- Two gearmotors lie end to end in a robot's base, each with a magnetic encoder on its tail. This part keeps one encoder's magnet from disturbing the other's sensor.
- Datum: midway between the two tails, on top of the chassis plate.
- The tails are 24 mm across, their axis is 18 mm up, and each ends 2 mm from the datum.
- Behind each tail the motor is 24.4 mm across.
- The chassis is 4 mm steel and can be threaded.
- No load beyond its own weight and the shaking of a slow indoor robot.
- One in each robot, 25 a year.

Only a magnetic material draws the stray field aside, so aluminium is no use here and I take mild steel.

The gap between the tails is 4 mm. A 1.5 mm sheet on its middle leaves 1.25 mm to each encoder. The upright is 28 mm wide and 32 mm high, so it overlaps the 24 mm tails by 2 mm at the sides and at the top.

One bend gives it a foot that runs 18 mm under one motor. Two M3 screws hold it, 11 mm from the middle and 8 mm to each side. Their heads reach about 3.2 mm above the chassis, and the encoder's lowest point is at 6 mm. They go in before the motors do.

The blank is laser-cut, bent once and zinc plated.

CAD program (build123d, mm):

```python
"""Encoder shield."""

from build123d import *

SHIELD_T, SHIELD_W, SHIELD_H, SHIELD_FOOT, SHIELD_HOLES = 1.5, 28, 32, 18, [(11, -8), (11, 8)]
CUT = Mode.SUBTRACT
X, Y, Z = Vector(1, 0, 0), Vector(0, 1, 0), Vector(0, 0, 1)


def at(origin, way=Z, across=None):
    """The place whose z axis runs along way."""
    return Location(Plane(origin=origin, z_dir=way, x_dir=across or (Y if abs(Vector(way).X) > 0.5 else X)))


def outline(points):
    """A face from corners (x, y) or (x, y, radius)."""
    turn = sum(a[0] * b[1] - a[1] * b[0] for a, b in zip(points, points[1:] + points[:1]))
    with BuildSketch() as face:
        Polygon(*[p[:2] for p in (points if turn > 0 else points[::-1])], align=None)
        for x, y, *radius in points:
            if radius:
                fillet(face.vertices().sort_by_distance((x, y, 0))[0], radius[0])
    return face.sketch


def bore(place, d, depth):
    """A round body that runs down the z axis of place."""
    return Solid.make_cylinder(d / 2, depth).moved(place * Pos(0, 0, -depth))


t = SHIELD_T
with BuildPart() as shield:
    with BuildSketch(Plane.XZ):
        add(outline([(-t / 2, 0, 2 * t), (SHIELD_FOOT, 0), (SHIELD_FOOT, t), (t / 2, t, t), (t / 2, SHIELD_H), (-t / 2, SHIELD_H)]))
    extrude(amount=SHIELD_W / 2, both=True)
    add([bore(at((x, y, t)), 3.4, t) for x, y in SHIELD_HOLES], mode=CUT)

result = shield.part
```
